- Binds two terminal boards to the ends of a transformer coil and covers the soldered joints in them.
- Datum: the coil's centre and lower edge. The coil's sides are flat, 54.6 mm out, with 20 mm corners. The boards stand 4.8 mm proud of its bowed ends; their faces are 82.4 mm out at the middle, on a 132.4 mm radius. The rear board spans 38 degrees of that arc, the front one 31.
- Six brass terminal plates, 10.5 x 2.3 mm, stick out through it, 13.5 mm beyond the boards' faces, with their top faces 71.4 mm up. Each bends down into its board at a 2 mm inside radius, so its root is 4.3 mm high. They stand at 4.75 and 14.25 degrees each side of the middle at the rear, and at 4.75 degrees at the front.
- The core's outer legs are 57.15 mm out, and a 0.5 mm liner must still pass. Height available: 84.7 mm.
- Loads at any terminal: 80 N outward, 100 N down.
- Class 105; dipped in varnish and baked.
- 5,000 a year.

The boards have to be pressed onto the coil, and a taut band does that without any fastener. Because they stand 4.8 mm proud, the band runs straight from their edges to the coil's corners, and its tension pulls each board inward against the 80 N.

It is glass cloth, which stretches very little and bonds to itself in the varnish. The coil's winding machine cannot thread the strip over plates that stick out 13.5 mm, so it is fitted by hand, drawn taut and lapped on itself at one flat side, where a tack of glue holds it until the varnish is baked. The four rear slits are punched beforehand; the front two are cut at their plates, since the girth varies from coil to coil. The plates fan out, so neighbours are 2.2 mm further apart at their tips than at the band, and the play of two slits gives only 0.8 mm. The strip therefore can't be pushed on over the tips: a knife cut runs from the middle of each slit to the upper edge, and the strip is slid up along the boards from below, its cut edges folding out round the plates and back over them. At 0.5 mm thick it lies 55.1 mm out at the sides, which leaves 2 mm to the core's outer legs for the liner and some play. At the lap it is 1 mm thick and leaves 1.5 mm, which still passes the liner.

The band covers the full 84 mm of the coil's height, so the joints and lead channels are shut in. The lower 66.7 mm, below the slits, is unbroken and carries the tension that holds the boards; above the slits the cut cloth is held to them by the varnish.

Six slits let the terminal plates through. They are 11.3 mm wide, 0.4 mm more than the plate on each side, and 5.1 mm high, 0.4 mm more than the plate's root above and below. The rest of the cloth stays whole over the buried legs.

The part in OpenSCAD (millimetres):

```openscad
// Outer wrap. Drawn taut: it lies on both boards, and runs straight from their edges to the corners of the coil.
// The origin is at the middle of the coil's height, 42 mm above its lower edge.

$fn = 360;

TONGUE = 57.15;
HEIGHT = 152.4;
LEG = TONGUE / 2;
CORE_H = 5 * LEG;
WINDOW_H = 3 * LEG;
MID_Z = HEIGHT - CORE_H / 2;
FRONT = -1;
BACK = 1;
COIL_H = 84;
BOW_CENTRE = 50;
PAPER = 0.15;
TUBE_WALL = 1.5;
BARRIER_T = 0.5;
WRAP_T = 0.5;
ENAMEL = 0.12;

// Contours are [half width, bow radius, corner radius].
EVEN = [1, 1, 1];  // how a contour grows under paper
LAY = [1, 1, 0.7];  // and under wire
BORE = [29, 102, 1];  // 0.85 over the tongue, and at its corners 0.7 over the stack
TUBE = BORE + EVEN * TUBE_WALL;
AWG = [[10, 2.59], [14, 1.63], [15, 1.45]];

// The outer contour of a winding on a contour.
function wound(inner, count, gauge) =
    inner + LAY * (lookup(gauge, AWG) + ENAMEL) * count + EVEN * PAPER * (count - 1);

INNER_PRIMARY = wound(TUBE, 4, 15);
SECONDARY = wound(INNER_PRIMARY + EVEN * BARRIER_T, 3, 10);
OUTER_PRIMARY = wound(SECONDARY + EVEN * BARRIER_T, 4, 14);
COVER = OUTER_PRIMARY + EVEN * BARRIER_T;
LINER_T = 0.5;
COIL_Z = MID_Z - WINDOW_H / 2 + LINER_T + COIL_H / 2;  // it sits on the lower yoke
LUG_T = 2.3;
LUG_W = 10.5;
LUG_R = 2;
LUG_Z = 110;
LUG_STEP = 9.5;
BACKING_T = 0.8;
PAD_T = 2.4;
STRIP_T = 1.6;
STRIP_OPENING = LUG_T + LUG_R;
BOARD_FACE = COVER[1] + BACKING_T + PAD_T + STRIP_T;
BOARD_ARC = [[FRONT, 31], [BACK, 38]];
SLIT_PLAY = 0.4;
TERMINALS = [  // side, steps
    [BACK, -1.5],  // H1
    [BACK, -0.5],  // H3
    [BACK, 0.5],  // H2
    [BACK, 1.5],  // H4
    [FRONT, -0.5],  // X2
    [FRONT, 0.5],  // X1
];

// A place on a bowed end of the coil, with its y pointing outward.
module fan(side, steps, radius, z) {
    rotate([0, 0, 90 - 90 * side])
        translate([0, -BOW_CENTRE, 0])
            rotate([0, 0, -side * steps * LUG_STEP])
                translate([0, radius, z])
                    children();
}

// The four rounded corners of a contour, as full circles.
module corners(size) {
    corner = size[2];
    x = size[0] - corner;
    y = sqrt(pow(size[1] - corner, 2) - x * x) - BOW_CENTRE;
    for (sx = [-1, 1], sy = [-1, 1])
        translate([sx * x, sy * y])
            circle(r = corner);
}

// The bowed face of a board.
module board(side, arc, steps = 40) {
    polygon([for (i = [0 : steps])
        let (a = 90 * side - arc / 2 + arc * i / steps)
        [BOARD_FACE * cos(a), BOARD_FACE * sin(a) - side * BOW_CENTRE]]);
}

module inside() {
    hull() {
        corners(COVER);
        for (b = BOARD_ARC)
            board(b[0], b[1]);
    }
}

difference() {
    linear_extrude(height = COIL_H, center = true)
        difference() {
            offset(delta = WRAP_T) inside();
            inside();
        }
    for (t = TERMINALS)
        fan(t[0], t[1], BOARD_FACE, LUG_Z - COIL_Z - STRIP_OPENING / 2)
            cube([LUG_W + 2 * SLIT_PLAY, 4 * WRAP_T, STRIP_OPENING + 2 * SLIT_PLAY], center = true);
}
```
